Please design the shaft for a flooded thruster motor. It holds the rotor's cap on two ball bearings and takes 88 N along the axis either way, plus a possible side knock of 88 N at height 55. The motor's torque bypasses it. All heights are in mm from the bracket's face, and nothing may reach below 0.

The bearings have 8 mm bores and inner rings 10.6 across, at 3.5 to 8.5 and 42 to 47. They must slide on. The cap has an 8 mm H6 bore from 48 to 60 and has to stay put for good; its aluminium boss is thin and stands 0.025 of interference at most. The propeller pilots on a plain 5 mm pin from 61.5 to 66. Below the lower bearing come 0.1 of end play, a 0.5 shim and a DIN 471 circlip for 8 mm. Salt water, 3,000 a year.

Water touches the whole shaft, so it is 316, turned from both ends, ground on journal and seat in one holding, and passivated.

The journal is 7.99 mm, which slides through both bearings. A collar 9.6 mm across fills the 1 mm between upper bearing and cap. It presses only on the inner ring and carries thrust toward the bracket. Above it the seat is 8.025 mm, at most 0.025 mm tight in the cap, and set in retaining compound.

Thrust the other way hangs on the circlip. Its 7.6 mm groove starts at height 2.1 and bears 88 N at 18 MPa. The shaft ends at 0.8, clear of the bracket.

Grooves of 7.6 mm on both sides of the collar let the grinding wheel run out. The side knock bends the lower one with 88 × 9 N mm, which is 18 MPa and far below yield. The 5 mm pin has a 0.6 mm root radius, which ends at 61, clear of the propeller.

CAD program (CadQuery, mm):

```python
"""Shaft. Its origin lies in the plane of the mounting face."""

import math
import cadquery as cq

BASE_H = 13
RUNNING_GAP = 0.5
RING_H = 31.5
CAP_H = 10
BOSS_H = 5
TIP_D, TIP_H = 5, 6
TIP_CHAMFER = 0.5
TIP_ROOT = 0.6
SHOULDER_H = 0.4  # the shaft's chamfered step stands so far above the boss
LEAD_IN = 0.3
RING_Z = BASE_H + RUNNING_GAP
CAP_Z = RING_Z + RING_H
FACE_Z = CAP_Z + CAP_H
SHAFT_D = 8
TUBE_TOP = 47
RECESS_H = 3.5
COLLAR_D, COLLAR_H = 9.6, 1  # between the cap's hub and the front bearing
JOURNAL_D = SHAFT_D - 0.01  # slides through both bearings with 0.002 to 0.019 of play
SEAT_D = SHAFT_D + 0.025  # centres the cap, 0.007 to 0.025 tight; more would overstrain the thin boss
RELIEF_D, RELIEF_W = 7.6, 1  # for the grinding wheel
SHAFT_Z = 0.8
CENTRE_D, CENTRE_ANGLE = 2, 60  # centre hole in the rear end
CENTRE_DEPTH = CENTRE_D / 2 / math.tan(math.radians(CENTRE_ANGLE / 2))
COLLAR_TOP = TUBE_TOP + COLLAR_H
STEP_Z, SHAFT_TOP = FACE_Z + BOSS_H + SHOULDER_H, FACE_Z + BOSS_H + TIP_H
SHIM_T = 0.5
END_PLAY = 0.1
CLIP_GROOVE, CLIP_SLOT, CLIP_T = 7.6, 0.9, 0.8  # DIN 471 for a shaft of 8
SHIM_Z = RECESS_H - END_PLAY - SHIM_T
CLIP_Z = SHIM_Z - CLIP_T


def rim(d, z):
    """A test for the round edge about the z axis with this diameter and height."""
    return lambda e: (e.geomType() == "CIRCLE" and abs(2 * e.radius() - d) < 1e-4
                      and abs(e.Center().z - z) < 1e-4)


def half_section(*corners):
    """A section to revolve about z, from corners (diameter, height)."""
    return cq.Workplane("XZ").polyline([(d / 2, z) for d, z in corners]).close()


def groove(d0, d1, z, width):
    """The ring that cuts a groove between two diameters, from z upward."""
    return cq.Workplane("XY", origin=(0, 0, z)).circle(d1 / 2).circle(d0 / 2).extrude(width)


shaft = (
    half_section(
        (0, SHAFT_Z + CENTRE_DEPTH), (CENTRE_D, SHAFT_Z), (JOURNAL_D, SHAFT_Z), (JOURNAL_D, TUBE_TOP), (COLLAR_D, TUBE_TOP),
        (COLLAR_D, COLLAR_TOP), (SEAT_D, COLLAR_TOP), (SEAT_D, STEP_Z), (TIP_D, STEP_Z), (TIP_D, SHAFT_TOP), (0, SHAFT_TOP))
    .revolve(360, (0, 0, 0), (0, 1, 0))
    .edges().filter(rim(JOURNAL_D, SHAFT_Z)).chamfer(LEAD_IN)
    .edges().filter(rim(SEAT_D, STEP_Z)).chamfer(SHOULDER_H)
    .edges().filter(rim(TIP_D, SHAFT_TOP)).chamfer(TIP_CHAMFER)
    .edges().filter(rim(TIP_D, STEP_Z)).fillet(TIP_ROOT)
)
for z, width, d in ((CLIP_Z, CLIP_SLOT, CLIP_GROOVE), (TUBE_TOP - RELIEF_W, RELIEF_W, RELIEF_D), (COLLAR_TOP, RELIEF_W, RELIEF_D)):
    shaft = shaft.cut(groove(d, COLLAR_D, z, width))

result = shaft
```
